Design the frame round the hydrogen side of a cell, 6,800 a year. It also has to be the hard stop for the clamp, up to 23 kN. Datum: stack axis, x right, y back, mm.

A flat plate lies below, 85 square, corners cut 8; a flat frame lies above. Between this frame and the upper one sits a membrane, 0.125 thick dry and 0.143 wet, which must swell freely and reaches out to the corner sleeves.

The frame backs a rubber bead, 1.2 wide and 1.1 high, that seals plate to membrane against 25 bar. Its centre line is a 52 × 56.5 loop, R3, with an R4.5 ear round (0, −34.5) and an R2.5 lobe round (4, 30). O-rings, 8 × 1.25, pass water at (±34.5, 0). Sleeves of 7 pass at (±35.5, ±14), (±14, ±35.5), (±33.5, ±33.5). A notch in the back edge, 4 wide and 1.5 deep at x = 24, runs on a jig's key. 75 °C.

Two squeezes set the thickness. At 0.95 mm the O-rings' 1.25 cord is squeezed 24%. With the dry membrane above it, the bead has 0.825 mm of room and is squeezed 25%.

The clamp mustn't pass through the membrane, so the top face has a rebate 0.15 mm deep, just over the wet thickness. It leaves a land along each side, and a 0.9 mm collar round each O-ring. These are the stop: 23,000 N / 1,530 mm² = 15 MPa, moderate for PEEK. The rebate runs out at the corners, where the membrane reaches its sleeves, and so also vents the bead's outer side to the air.

The inner opening follows the bead's centre line 0.85 mm further out, and forms the outer wall of its groove.

It is injection moulded. One half of the mould forms both lands and rebate, so their step doesn't depend on how the halves close.

CAD program (build123d, mm):

```python
"""Cathode frame. Backs the cathode seal. Its lands bear on the anode frame beside the membrane, and set the seal's squeeze. The gap along them vents the seal's outer side to the pack's edge."""

from build123d import *

SIDE = 85
CORNER_CUT = 8  # bipolar plates and frames, at 45 degrees
CUT_R = 0.5  # corners of stamped and moulded outlines
KEY_ASIDE, KEY_W, KEY_DEPTH = 24, 4, 1.5  # a notch in the back of every layer runs on the stacking jig's key bar: none goes on turned or upside down
ROD_OUT, ROD_ASIDE = 35.5, 14  # two along each side
ROD_CORNER = 33.5  # two on each diagonal
SLEEVE_HOLE = 7.4
CATHODE_FRAME_T = 0.95
REBATE_DEPTH, REBATE_ROOT_R = 0.15, 0.1  # in the cathode frame: the membrane, 0.143 thick at most when wet, swells and creeps in it freely
LAND_IN, LAND_L, COLLAR_W = 31, 47, 0.9  # the rebate leaves a land along each side, and a collar round each water O-ring: the clamp's hard stop, at up to 15 MPa
MEMBRANE_BORDER, MEMBRANE_PLAY = 1, 0.5  # beyond the cathode seal's groove at the least, and short of the lands
WATER_IN, WATER_OUT, HYDROGEN = 0, 180, 270
WATER = (WATER_IN, WATER_OUT)
WAY_OUT, WATER_WAY_D, GAS_WAY_D = 34.5, 7.5, 3.5  # manifolds; the hydrogen's lies outside the anode seal, and the water's outside the cathode seal
LOOP_DEPTH, LOOP_R = 56.5, 3
CATHODE_LOOP = (52, LOOP_DEPTH)
GAS_EAR_R = 4.5
LOBE_OUT, LOBE_ASIDE, LOBE_R = 30, 4, 2.5  # off the middle, so that the part inside the bead goes in one way up only
SEAL_BLEND = 1.2
GROOVE_W, GROOVE_DEPTH, ROOT_R = 1.7, 0.6, 0.3  # the bead's groove goes right through this frame; the rebate has its own depth and root
WATER_RING_ID, WATER_RING_CORD = 8, 1.25  # through this frame, from the plate below to the frame above: squeezed 24%
WATER_RING_BORE = WATER_RING_ID + 2 * WATER_RING_CORD
QUARTERS = (0, 90, 180, 270)


def around(angles, out, aside=0, z=0):
    """Places at these angles about the stack's axis, each with its x pointing outward."""
    return [Rot(0, 0, angle) * Pos(out, aside, z) for angle in angles]


RODS = [*around(QUARTERS, ROD_OUT, -ROD_ASIDE), *around(QUARTERS, ROD_OUT, ROD_ASIDE), *(place * Rot(0, 0, 45) for place in around(QUARTERS, ROD_CORNER, ROD_CORNER))]
WATER_WAYS, GAS_WAY = around(WATER, WAY_OUT), around([HYDROGEN], WAY_OUT)[0]


def oblong(size, radius, grow=0):
    """A rounded rectangle, grown all round."""
    with BuildSketch() as plan:
        RectangleRounded(size[0] + 2 * grow, size[1] + 2 * grow, radius + grow)
    return plan.sketch


def pack_outline(water_d=WATER_WAY_D, gas_d=GAS_WAY_D):
    """The pack's square, with cut corners, key notch, sleeve holes and manifolds."""
    with BuildSketch() as outline:
        Rectangle(SIDE, SIDE)
        chamfer(outline.vertices(), CORNER_CUT)
        with Locations((KEY_ASIDE, SIDE / 2)):
            Rectangle(KEY_W, 2 * KEY_DEPTH, mode=Mode.SUBTRACT)
        fillet(outline.vertices(), CUT_R)
        for places, d in ((RODS, SLEEVE_HOLE), (WATER_WAYS, water_d), ([GAS_WAY], gas_d)):
            with Locations(*places):
                Circle(d / 2, mode=Mode.SUBTRACT)
    return outline.sketch


def sealed_room(size, ears, grow):
    """What a seal's centre line encloses, grown all round: a loop round the window, with an ear of the given radius at each place."""
    with BuildSketch() as room:
        add(oblong(size, LOOP_R, grow))
        for place, ear_r in ears:
            with Locations(place):
                SlotCenterPoint((-2 * ear_r, 0), (0, 0), 2 * (ear_r + grow))
            root = (place * Pos(-4 * ear_r, 0)).position
            fillet(room.vertices().sort_by_distance(root)[:2], max(SEAL_BLEND - grow, ROOT_R))
    return room.sketch


def cathode_room(grow):
    return sealed_room(CATHODE_LOOP, [(GAS_WAY, GAS_EAR_R), (Location((LOBE_ASIDE, LOBE_OUT), 90), LOBE_R)], grow)


def sharp_corners(plan):
    """The vertices at which an outline turns a corner."""
    edges = plan.face().outer_wire().order_edges()
    return [plan.vertices().sort_by_distance(a @ 1)[0] for a, b in zip(edges, [*edges[1:], edges[0]]) if (a % 1).get_angle(b % 0) > 1]


def rebate_plan(inset=0):
    """The membrane's room between the cathode frame's four lands, drawn in from them by inset. It runs out at the pack's corners."""
    border = cathode_room(GROOVE_W / 2 + MEMBRANE_BORDER + MEMBRANE_PLAY - inset)
    with BuildSketch() as plan:
        Rectangle(SIDE + CORNER_CUT, SIDE + CORNER_CUT)
        with Locations(*around(QUARTERS, LAND_IN - inset)):
            Rectangle(SIDE / 2, LAND_L + 2 * inset, align=(Align.MIN, Align.CENTER), mode=Mode.SUBTRACT)
        with Locations(*WATER_WAYS):
            Circle(WATER_RING_BORE / 2 + COLLAR_W + inset, mode=Mode.SUBTRACT)
        add(border)
        fillet(sharp_corners(plan.sketch_local), CUT_R + inset)
    return plan.sketch


def recess(plan, depth=GROOVE_DEPTH, root_r=ROOT_R):
    """A groove, channel or rebate in a frame: this plan, sunk from z = 0 down to a floor with round roots."""
    with BuildPart() as room:
        extrude(plan, depth, dir=(0, 0, -1))
        fillet(room.edges().group_by(Axis.Z)[0], root_r)
    return room.part


rebate = recess(rebate_plan(), REBATE_DEPTH, REBATE_ROOT_R)
with BuildPart() as frame:
    with BuildSketch():
        add(pack_outline(water_d=WATER_RING_BORE))
        add(cathode_room(GROOVE_W / 2), mode=Mode.SUBTRACT)
    extrude(amount=CATHODE_FRAME_T)
    with Locations((0, 0, CATHODE_FRAME_T)):
        add(rebate, mode=Mode.SUBTRACT)

result = frame.part
```
